Below the boom tube of a lifting carriage, an upright member must tie three things together: the tube, the carriage plate, and the foot of the brace that props the boom.

Measured down from the tube's axis:
- Tube 88.9 mm across, crossing above, with a 30 mm cable hole in its underside 29 mm in front of the plate.
- Brace: 60 mm high, 40 mm wide, rising at 25 degrees, centred at 393 mm. It pushes with about 5.5 kN and is closed at its other end.
- Plate: 100 mm wide, ending at 409 mm; M10 screws with 16 mm heads 41 mm either side of the middle.
- At bottom of travel a fixed block, 28 mm wide and reaching 9 mm in front of the plate's front face, must land on this member at 412 mm, with some 9 kN.
- A sensor cable with a 15 mm plug comes down from the tube and leaves sideways at 300 mm.

Welded, then oven-coated. 60 a year.

A hollow section does both jobs here: it is stiff, and the cable runs down inside. I take 60 x 40 x 4 tube in S235, the brace's own width, standing with its 40 mm side on the plate. That leaves 13 mm beside each screw head.

It is sawn to 393 mm. The top is coped to the boom tube, only 3.8 mm deep, so the weld has at most 1 mm to fill. The lower end stands 8 mm below the brace's footprint, which leaves room for that weld.

A notch 32 mm wide and 22 mm high in the rear wall lets the fixed block in, and its roof lands on it. The notch's corners have a 4 mm radius, so the block's edges touch them first and bed in by 0.5 mm. Then about 28 x 4 mm bears, and 9 kN gives 80 MPa.

A 20 mm side hole passes the plug and takes a bush. An 8 mm hole behind the brace vents it in the oven.

The model, in build123d:

```python
"""Spine, drawn upward from the middle of its lower end, which lies 434 mm below the tube's axis; the plate is on its -X side.

BOOM_Z, BRACE_Z, SPINE_Z and SPINE_CABLE_Z are heights in the whole machine, counted upward.
"""

from collections import namedtuple
from math import sqrt
from build123d import *

X = (1, 0, 0)
NX = (-1, 0, 0)
NY = (0, -1, 0)
CUT = Mode.SUBTRACT
TAP_DRILL = {3: 2.5, 4: 3.3, 5: 4.2, 6: 5, 8: 6.8, 10: 8.5, 12: 10.2}
CABLE_HOLE = 20
BOOM_Z = 562
BOOM_D = 88.9
STRUT_H, STRUT_W, STRUT_WALL, STRUT_R = 60, 40, 4, 6  # spine and brace
SPINE_Z, SPINE_CABLE_Z = 128, 262
SPINE_NOTCH_H, SPINE_NOTCH_R = 22, 4  # its roof lands on the fixed block
COPE = sqrt(BOOM_D**2 - STRUT_W**2) / 2  # from the tube's axis to where a strut's sides meet it
BRACE_Z = 169
Bore = namedtuple("Bore", "at along d depth tap sink ream blind pitch", defaults=(0, 0, False, False, 0))


def rod(d, start, way, length, mode=Mode.ADD, to=None):
    """A cylinder, or a cone that ends at diameter `to`."""
    with Locations(Plane(start, z_dir=way)):
        if to is None:
            Cylinder(d / 2, length, align=(Align.CENTER, Align.CENTER, Align.MIN), mode=mode)
        else:
            Cone(d / 2, to / 2, length, align=(Align.CENTER, Align.CENTER, Align.MIN), mode=mode)


def outline(*points):
    """A polygon as a face; a third number rounds that corner."""
    flat = [p[:2] for p in points]
    clockwise = sum((b[0] - a[0]) * (b[1] + a[1]) for a, b in zip(flat, flat[1:] + flat[:1])) > 0
    face = Face(Wire.make_polygon(flat[::-1] if clockwise else flat))
    for x, y, r in (p for p in points if len(p) == 3):
        face = face.fillet_2d(r, [face.vertices().sort_by_distance((x, y, 0))[0]])
    return face


def drill(bores):
    """Drilled holes; a thread is drawn at its major diameter, and a blind hole ends in the drill's point."""
    tools = []
    for b in bores:
        r, core = b.d / 2, TAP_DRILL.get(b.d, b.d) / 2
        mouth = [(b.sink / 2, 0), (r, b.sink / 2 - r)] if b.sink else [(r, 0)]
        floor = [(r, b.tap), (core, b.tap), (core, b.depth), (0, b.depth + 0.6 * core)] if 0 < b.tap < b.depth else [(r, b.depth), (0, b.depth + 0.6 * r * b.blind)]
        tools.append(Plane(b.at, z_dir=b.along) * Solid.revolve(Plane.XZ * outline((0, 0), *mouth, *floor), 360, Axis.Z))
    add(tools, mode=CUT)


def box_section(w, h, wall, r):
    with BuildSketch() as s:
        RectangleRounded(w, h, r)
        RectangleRounded(w - 2 * wall, h - 2 * wall, r - wall, mode=CUT)
    return s.sketch


SPINE_L = BOOM_Z - COPE - SPINE_Z - 1  # the cope's horns keep a land
SPINE_BORES = [
    Bore((0, STRUT_W / 2, SPINE_CABLE_Z - SPINE_Z), NY, CABLE_HOLE, STRUT_WALL),
    Bore((STRUT_H / 2, 0, BRACE_Z - SPINE_Z), NX, 8, STRUT_WALL),  # vents the brace
]

with BuildPart() as p:
    extrude(box_section(STRUT_H, STRUT_W, STRUT_WALL, STRUT_R), SPINE_L)
    rod(BOOM_D, (-STRUT_H, 0, BOOM_Z - SPINE_Z), X, 2 * STRUT_H, CUT)
    with BuildSketch(Plane.YZ.offset(-STRUT_H / 2)):
        RectangleRounded(STRUT_W - 2 * STRUT_WALL, 2 * SPINE_NOTCH_H, SPINE_NOTCH_R)
    extrude(amount=STRUT_R, mode=CUT)
    drill(SPINE_BORES)

result = p.part
```
